Design the rear door of a field robot's treatment bay; it swings up about a hinge at the roof. Datum: the middle of the hinge pin's axis.

- Two plastic covers, 1,644 mm apart, flank the door, and its outside should lie flush with them. Their line slopes down at 32 degrees to a knee 137 behind and 93 below the pin, then drops at 12.9 degrees from vertical.
- The bumper's top is 754 below the pin.
- Hinges sit 705 to either side, each with two M5 screws 40 apart and 35 from the pin.
- A flush T-handle latch, body 89.4 x 85.4 with M4 screws 106 apart, sits in the middle, 568 below. Two 22 mm switches sit at the same height, 250 and 330 to the left.
- Ribs welded inside at 700 to either side take gas struts of 170 N each, whose line passes 9 from the pin with the door shut and 232 with it fully open.

It is opened daily, by hand, in rain and mud. Thirty a year.

The door follows the covers' line, so its section is one sheet with a bend at the knee. I make it from 2.28 mm aluminium 5052, laser-cut and folded on a press brake. It weighs about 8.5 kg, and a good 10 with ribs, latch and switches. Fully open, the struts hold it with 79 N m against the 41 of its weight. Shut, they give only 3 N m against 19, so the hand starts it with a pull of about 26 N on the latch's handle; from some 10 degrees on, the struts lift it alone.

It is 1,636 mm wide, which leaves 4 mm to each cover. The ribs stiffen it from top to bottom, but they stand 1,400 mm apart, and between them the lower edge would flap. A second fold turns that edge in by 28 mm. It stays 5 mm above the bumper, which is too close for fingers while the door is shut; once the latch's handle has drawn the door out, the fold gives the hand a smooth edge to lift by.

The laser leaves the cut edges sharp, and fingers that reach round the fold or hold the door's sides would meet them. So the whole outline is broken by 0.3 mm on both faces after cutting.

The latch window, the two 22.5 mm switch holes and the hinge holes are cut in the flat blank. The hinges sit almost over the ribs, so the struts' push hardly crosses bare sheet.

CAD program (FreeCAD, mm):

```python
"""Back door, drawn where it stands on the robot: x to the left, y to the rear, z up from the floor.

The middle of the hinge pin's axis, the brief's datum, lies at (0, 1452.9, 1418.3).
"""

import math

import FreeCAD as App
import Part
from FreeCAD import Vector

X = Vector(1, 0, 0)
SIDES = (1, -1)  # left, right
SKIN = 2.28
THICK = 9.53
EDGE_BREAK = 0.3  # on the cut edges that a hand meets
CLEAR = {3: 3.4, 4: 4.5, 5: 5.5, 6: 6.6, 8: 9, 10: 11, 12: 13.5, 14: 15.5}
EAVE_X, EAVE_Z = 822, 1413
ROOF_END = 1450
TAIL_KNEE, TAIL_FOOT = (1590, 1325), (1765, 560)  # the rear's line at the eave's x


def sin(a):
    return math.sin(math.radians(a))


def cos(a):
    return math.cos(math.radians(a))


def tan(a):
    return math.tan(math.radians(a))


def carried(frames, places):
    return [f * p for f in frames for p in places]


def bores(places, d):
    """Holes through the sheet that lies under each place."""
    drill = Part.makeCylinder(d / 2, 16, Vector(0, 0, -14))
    return [drill.transformed(p.toMatrix()) for p in places]


def grid(xs, ys, z):
    return [App.Placement(Vector(x, y, z), App.Rotation()) for x in xs for y in ys]


def beside(line, t):
    """The line that runs t to the left of line."""
    lefts = [X.cross((b - a).normalize()) for a, b in zip(line, line[1:])]
    return [p + (a + b) * (t / (1 + a.dot(b))) for p, a, b in zip(line, lefts[:1] + lefts, lefts + lefts[-1:])]


def rounded(line, radius):
    """The edges of a line with its corners rounded."""
    curves = []
    start = line[0]
    for a, corner, b in zip(line, line[1:], line[2:]):
        u = (a - corner).normalize()
        v = (b - corner).normalize()
        half = u.getAngle(v) / 2
        reach = radius / math.tan(half)
        middle = corner + (u + v).normalize() * (radius / math.sin(half) - radius)
        curves.append(Part.LineSegment(start, corner + u * reach))
        curves.append(Part.Arc(corner + u * reach, middle, corner + v * reach))
        start = corner + v * reach
    curves.append(Part.LineSegment(start, line[-1]))
    return [c.toShape() for c in curves]


def strip(line, t):
    """The section of a folded sheet: one face runs through line, the metal lies to the left of it, inside the bends."""
    radius = bend_radius(t)
    other = beside(line, t)
    edges = rounded(line, radius + t)
    edges.append(Part.makeLine(line[-1], other[-1]))
    edges += rounded(other[::-1], radius)
    edges.append(Part.makeLine(other[0], line[0]))
    return Part.Face(Part.Wire(edges))


def bend_radius(t):
    return math.ceil(1.25 * t)


def deburred(sheet, line, t, half):
    """The sheet with its outline broken on both faces."""
    other = beside(line, t)
    ends = [line[0], line[-1], other[0], other[-1]]
    outline = []
    for e in sheet.Edges:
        centre = e.CenterOfMass
        corner = type(e.Curve) is Part.Line and e.Length < 1.1 * t
        on_side = abs(abs(centre.x) - half) < 0.01
        on_end = any((centre - p).Length < 0.01 for p in ends)
        if on_end or (on_side and not corner):
            outline.append(e)
    return sheet.makeChamfer(EDGE_BREAK, outline)


ROOF_Z = 1410
ROOF_TOP = ROOF_Z + SKIN
LEAF = 3
KNUCKLE = 6
LEAF_HOLES = (40, 35)
HINGE_Z = ROOF_TOP + KNUCKLE
BACK_SLOPE = math.degrees(math.atan2(EAVE_Z - TAIL_KNEE[1], TAIL_KNEE[0] - ROOF_END))
pin_offset = lambda slope: (KNUCKLE - (HINGE_Z - EAVE_Z) * cos(slope)) / sin(slope)  # so that the free leaf lies on its door
BACK_STRUT_X = 700  # each door's hinges straddle its ribs, which take the struts' push straight to them
BACK_HINGES = [Vector(-s * (BACK_STRUT_X + THICK / 2), ROOF_END + pin_offset(BACK_SLOPE), HINGE_Z) for s in SIDES]
LEAF_SCREWS = grid((-LEAF_HOLES[0] / 2, LEAF_HOLES[0] / 2), (LEAF_HOLES[1],), LEAF - KNUCKLE)
STOP_HOLE = 22.5
BACK_LEAN = math.degrees(math.atan2(TAIL_FOOT[0] - TAIL_KNEE[0], TAIL_KNEE[1] - TAIL_FOOT[1]))
BACK_DOOR_HALF, BACK_DOOR_LOW = EAVE_X - 4, 675


def on_back_door(x, z):
    """A place on the door's outer face, whose z points out of it."""
    at = Vector(x, TAIL_FOOT[0] - (z - TAIL_FOOT[1]) * tan(BACK_LEAN), z)
    return App.Placement(at, App.Rotation(X, BACK_LEAN - 90))


START = on_back_door(250, 850)  # the button that starts a run
KEY_SWITCH = on_back_door(330, 850)  # off, on, crank
BACK_LEAVES = [App.Placement(p, App.Rotation(X, -BACK_SLOPE)) for p in BACK_HINGES]
LATCH_CUT = (90, 86)
BACK_LATCH = on_back_door(0, 850)
LATCH_SCREWS = grid((-53, 53), (0,), 3)


def latch_holes(place):
    width, height = LATCH_CUT
    opening = Part.makeBox(width, height, 12, Vector(-width / 2, -height / 2, -10))
    corners = [e for e in opening.Edges if e.BoundBox.ZLength > 11]
    opening = opening.makeFillet(8, corners)
    return [opening.transformed(place.toMatrix()), *bores(carried([place], LATCH_SCREWS), CLEAR[4])]


BACK_SECTION = [
    on_back_door(0, BACK_DOOR_LOW).Base,
    Vector(0, *TAIL_KNEE),
    Vector(0, ROOF_END + KNUCKLE * cos(BACK_SLOPE), EAVE_Z - KNUCKLE * sin(BACK_SLOPE)),
]
BACK_HEM = 28  # its lower edge is folded in

hem = on_back_door(0, BACK_DOOR_LOW).multVec(Vector(0, 0, -BACK_HEM))
line = [hem, *BACK_SECTION]
section = strip(line, SKIN).translated(Vector(-BACK_DOOR_HALF, 0, 0))
door = section.extrude(Vector(2 * BACK_DOOR_HALF, 0, 0))
door = deburred(door, line, SKIN, BACK_DOOR_HALF)

holes = [
    *latch_holes(BACK_LATCH),
    *bores([START, KEY_SWITCH], STOP_HOLE),
    *bores(carried(BACK_LEAVES, LEAF_SCREWS), CLEAR[5]),
]
result = door.cut(holes)
Part.show(result)
```
